On each side of a disk tray's front, a steel wing must make sprung contact with the bay's wall to close the shield.

- The wing is 0.61 sheet, 9 long from front to rear and 16 high. At the rear it joins the tray by a neck 9.6 high in the middle, so only 3.2 of edge is free above and below. The front edge is free.
- A screw with a 4.8 head sits in the wing's centre and is driven from outside after the spring is fitted.
- The bay's wall is nominally 0.5 away and may touch the wing.
- Room behind the wing: 0.8.
- The wall slides past from front to rear and back at each swap.
- Two per tray, so 400,000 a year.

The wing's neck settles where this spring can hold on. I divide its 16 height into five sections of 3.2 and give hooks only to the top and bottom ones, front and rear, so the rear hooks pass above and below the neck. They are curled round the sheet after fitting and need about 0.4 behind it.

A 5.6 square window in the middle lets the 4.8 screw head and the driver through.

The strip is 0.05 hard stainless 301, stamped in a progressive die. It arches 1.4 off the wing, so a nominal gap of 0.5 squeezes it by 0.9. Pressed flat, its 8 radius crest sees 193,000 × 0.05 / 16 = 603 MPa, which the hard strip stands. Both flanks slope, so it slides either way.

The model, in CadQuery:

```python
"""Side spring, laid flat: z = 0 is the wing's outer face, x runs along the wing's length and y up its height."""

from math import cos, radians, sin
import cadquery as cq

PAN_T = 0.61


class SideLeaf:
    t, half, slope, crest = 0.05, 4.5, 28, 8
    pitch, sections, slit, nick, window = 3.2, 5, 3.6, 0.5, 5.6
    hook, rise, sheet, hooked = 0.48, 10, PAN_T, ((0, 4), (0, 4))


SLIT_W, LEAF_TRIM, LEAF_WINDOW_R = 0.5, 0.1, 0.5


def leaf_runs(leaf):
    """The straight lengths: the flank, the flat between a hook's two bends, and its leg, which ends on the sheet's far face."""
    slope, rise, flat = radians(leaf.slope), radians(leaf.rise), 1.25 * leaf.t
    leg = (leaf.hook * (cos(slope) + cos(rise)) + flat - leaf.sheet) / sin(rise)
    return (leaf.half - leaf.crest * sin(slope)) / cos(slope), flat, leg


def sections(leaf):
    """The middles of a leaf's sections."""
    return [(k - (leaf.sections - 1) / 2) * leaf.pitch for k in range(leaf.sections)]


def on_arc(center, radius, angle):
    """The point of a bend at an angle, in degrees clockwise from its top."""
    return center[0] + radius * sin(radians(angle)), center[1] + radius * cos(radians(angle))


leaf = SideLeaf

straight, flat, leg = leaf_runs(leaf)
rise = straight * sin(radians(leaf.slope)) + leaf.crest * (1 - cos(radians(leaf.slope)))

# centres of the three bends
crest = (0, rise - leaf.crest)
knee = on_arc((leaf.half, 0), -leaf.hook, leaf.slope)
hook = (knee[0], knee[1] - flat)

crest_r, hook_r = leaf.crest + leaf.t, leaf.hook + leaf.t
knee_mid = (leaf.slope + 90) / 2
hook_end = 180 + leaf.rise
hook_mid = (90 + hook_end) / 2
leg_x, leg_z = -leg * cos(radians(leaf.rise)), leg * sin(radians(leaf.rise))
inner_end = on_arc(hook, leaf.hook, hook_end)

half_spring = (
    cq.Workplane("XZ")
    # outer face, from the crest to the tip
    .moveTo(0, rise + leaf.t)
    .threePointArc(on_arc(crest, crest_r, leaf.slope / 2), on_arc(crest, crest_r, leaf.slope))
    .lineTo(*on_arc(knee, hook_r, leaf.slope))
    .threePointArc(on_arc(knee, hook_r, knee_mid), on_arc(knee, hook_r, 90))
    .lineTo(*on_arc(hook, hook_r, 90))
    .threePointArc(on_arc(hook, hook_r, hook_mid), on_arc(hook, hook_r, hook_end))
    .line(leg_x, leg_z)
    # inner face, back to the crest
    .lineTo(inner_end[0] + leg_x, inner_end[1] + leg_z)
    .lineTo(*inner_end)
    .threePointArc(on_arc(hook, leaf.hook, hook_mid), on_arc(hook, leaf.hook, 90))
    .lineTo(*on_arc(knee, leaf.hook, 90))
    .threePointArc(on_arc(knee, leaf.hook, knee_mid), on_arc(knee, leaf.hook, leaf.slope))
    .lineTo(*on_arc(crest, leaf.crest, leaf.slope))
    .threePointArc(on_arc(crest, leaf.crest, leaf.slope / 2), (0, rise))
    .close()
    .extrude(leaf.pitch * leaf.sections / 2, both=True)
)
spring = half_spring.union(half_spring.mirror("YZ"))

# the sections without hooks end at the trim
trim, across = leaf.half - LEAF_TRIM, leaf.pitch + SLIT_W
beyond = cq.Workplane("XY").box(trim, across, trim + rise, centered=(True, True, False))
below = cq.Workplane("XY").box(2 * trim, across, trim, centered=(True, True, False))
for way, hooked in zip((-1, 1), leaf.hooked):
    for y in [y for k, y in enumerate(sections(leaf)) if k not in hooked]:
        spring = spring.cut(beyond.translate((way * 1.5 * trim, y, -trim)))
        spring = spring.cut(below.translate((way * trim, y, -trim)))

# slits and nicks along the seams, and the window
slits = (
    cq.Workplane("XY")
    .rarray(1, leaf.pitch, 1, leaf.sections - 1)
    .slot2D(leaf.slit, SLIT_W)
    .extrude(rise + 1)
)
nicks = (
    cq.Workplane("XY")
    .rarray(2 * trim, leaf.pitch, 2, leaf.sections - 1)
    .slot2D(2 * leaf.nick, SLIT_W)
    .extrude(rise + 1)
)
window = (
    cq.Workplane("XY")
    .rect(leaf.window, leaf.window)
    .extrude(rise + 1)
    .edges("|Z")
    .fillet(LEAF_WINDOW_R)
)

result = spring.cut(slits).cut(nicks).cut(window)
```
